A sprung half axle for a field robot hangs under the chassis by a square tube. This part joins the tube to the chassis.

- Chassis: flat underside with six M10 holes, two rows 80 mm apart, three per row at 77.5 mm pitch. The chassis side is 14 mm outboard of the first pair; do not pass it.
- Allow ±2 mm of hole error along the tube.
- Tube: 50 mm square, midway between the rows, running 18 mm past the last pair of holes. Its permanent joint takes 5 mm beside each side of the tube.
- Braking: 425 N m of twist about the tube's length, either way.
- Peak load: 800 N m about the chassis side, pulling the inboard end off the chassis, with 184 N m of twist.
- Mud, rain and washing.
- 200 a year.

The peak load sets the thickness. It pulls each of the last two bolts with about 1.8 kN, and its twist adds 0.8 kN on one side. The bolts sit 10 mm outside the edge of the tube's joint, so the plate bends there: 2.6 kN × 10 mm over a strip of some 35 × 4²/6 mm³ is 280 MPa. S355 carries that at 4 mm; a 3 mm sheet would see about 500 MPa and yield.

The outline follows the holes. 100 mm of width leaves 4.5 mm outside each slot. 183 mm of length brings the outer end flush with the chassis side and leaves 6.5 mm beyond the end slots.

The holes are slots of 11 × 15 mm, long along the tube, which gives the ±2 mm asked for. Everything is a through-cut in a flat sheet, so the laser makes it in one pass. The part is deburred, welded to the tube and then powder coated with it. Corners are rounded to 4.5 mm.

The part in CadQuery (millimetres):

```python
"""Mounting plate. The origin is the middle of the face on the tube, 91.5 mm inboard of the chassis side; y runs inboard along the tube, z up to the chassis."""

import cadquery as cq

PLATE_LENGTH = 183
PLATE_WIDTH = 100
PLATE_T = 4
PLATE_R = 4.5
MOUNT_ROWS, MOUNT_PITCH, MOUNT_SLOT_W, MOUNT_SLOT_L = 80, 77.5, 11, 15  # for M10 chassis bolts

plate = (
    cq.Workplane("XY")
    .box(PLATE_WIDTH, PLATE_LENGTH, PLATE_T, centered=(True, True, False))
    .edges("|Z")
    .fillet(PLATE_R)
)

slots = (
    cq.Workplane("XY")
    .rarray(MOUNT_ROWS, MOUNT_PITCH, 2, 3)
    .slot2D(MOUNT_SLOT_L, MOUNT_SLOT_W, 90)
    .extrude(PLATE_T)
)

result = plate.cut(slots)
```
